Two steering planes, one on each side of an underwater vehicle, are joined and turned by this shaft. From the vehicle's centre plane, it runs in plain bushes of 8 mm bore set in walls whose outer faces are 32 mm out; the bushes' flanges end at 33 mm. Each plane's socket starts at 33.5 mm and is 29.5 mm deep, 8.1 mm round with two flats 5.2 mm apart, which lie level when the planes do, and has an upright 2 mm cross hole for a spring pin at 50 mm. On one side a crank with a 7.97 mm bore sits between 9 and 17 mm and is locked by an M4 set screw, which points straight down when the planes are level. The shaft goes in endways through one bush. A 50 N downward knock may land on a plane's tip, 99.5 mm out and 23 mm behind the shaft, and the servo gives up to 1.7 N m. Salt water reaches every surface. Annual quantity: five.

Since the shaft must pass through a bush, no part of it may be larger than the bore. I use cold-drawn 316 bar of 7.938 mm, faced to 124 mm, and cut every feature inward.

Each end is milled to a tongue 5 mm thick and 28.5 mm long. It keys the plane, but with 0.1 mm of play on each side, in which the plane could rock by about 2° each way. The cross pin, tight in plane and tongue, holds the plane on and takes up that play, so it carries the ordinary steering torque; the tongue takes over if the pin's holes in the plane give. The two tongues are parallel and the pins' 2 mm holes go square through their flats, so the pins hold both planes at the same angle.

The tongue's root is the weak section, because the knock bends it across its thin side: 50 N × 66 mm = 3.3 N m over 28.6 mm³ is 115 MPa. The same knock twists it with 50 N × 23 mm = 1.15 N m, which over about 42 mm³ is 27 MPa of shear. Together they come to √(115² + 3 × 27²) = 124 MPa, against about 205 MPa for annealed 316.

A flat 8 mm long, 3.2 mm from the axis, lies under the crank. The set screw bears on it, so the crank cannot slip round, and any burr stays below the bar's surface when the shaft is drawn out.

The part in build123d (millimetres):

```python
"""Cross shaft.

z runs along it from the end farther from the crank, so the vehicle's centre plane is at z = 62. x points up when the planes are level.
"""

from build123d import *

LEAD_IN = 0.5
STOCK_D = 7.938
STOCK_FLAT_AT = 3.2
BUSH_FLANGE_T = 1
END_PLAY = 0.5
CRANK_T = 8
SERVO_ARM_TOP = 17
PIN_D = 2
SAIL_W = 64
PLANE_Y = SAIL_W / 2 + BUSH_FLANGE_T + END_PLAY
CROSS_SHAFT_L, TONGUE_T, PLANE_PIN_Y = 124, 5, 50


def outward(angle, r, z):
    """On a round piece: a place at radius r whose z points away from the axis."""
    return Rot(0, 0, angle) * Pos(r, 0, z) * Rot(0, 90, 0)


def half_section(points):
    """A closed outline of (radius, z), to be revolved."""
    with BuildSketch(Plane.XZ) as section:
        with BuildLine():
            Polyline(*points, close=True)
        make_face()
    return section.sketch


def bar_outline(d, length, edge=LEAD_IN):
    return [(d / 2 - edge, 0), (d / 2, edge), (d / 2, length - edge), (d / 2 - edge, length)]


def bar_section(outline):
    return half_section([(0, outline[0][1]), *outline, (0, outline[-1][1])])


def flat(height, start, end):
    """What a flat on the +x side of a shaft takes away."""
    with BuildPart() as cut:
        with Locations((height + 1, 0, (start + end) / 2)):
            Box(2, STOCK_D, end - start)
    return cut.part


TONGUE_L = CROSS_SHAFT_L / 2 - PLANE_Y
CRANK_Z = SERVO_ARM_TOP - CRANK_T / 2
CROSS_SHAFT_FLAT = (STOCK_FLAT_AT, CROSS_SHAFT_L / 2 + CRANK_Z - CRANK_T / 2, CROSS_SHAFT_L / 2 + CRANK_Z + CRANK_T / 2)
TONGUE_FLATS = [(TONGUE_T / 2, 0, TONGUE_L), (TONGUE_T / 2, CROSS_SHAFT_L - TONGUE_L, CROSS_SHAFT_L)]
CROSS_SHAFT_PINS = (CROSS_SHAFT_L / 2 - PLANE_PIN_Y, CROSS_SHAFT_L / 2 + PLANE_PIN_Y)

with BuildPart() as shaft:
    revolve(bar_section(bar_outline(STOCK_D, CROSS_SHAFT_L)), Axis.Z)
    add(flat(*CROSS_SHAFT_FLAT), mode=Mode.SUBTRACT)
    with PolarLocations(0, 2):
        for sizes in TONGUE_FLATS:
            add(flat(*sizes), mode=Mode.SUBTRACT)
    with Locations(*[outward(0, 0, z) for z in CROSS_SHAFT_PINS]):
        Hole(PIN_D / 2, STOCK_D)

result = shaft.part
```
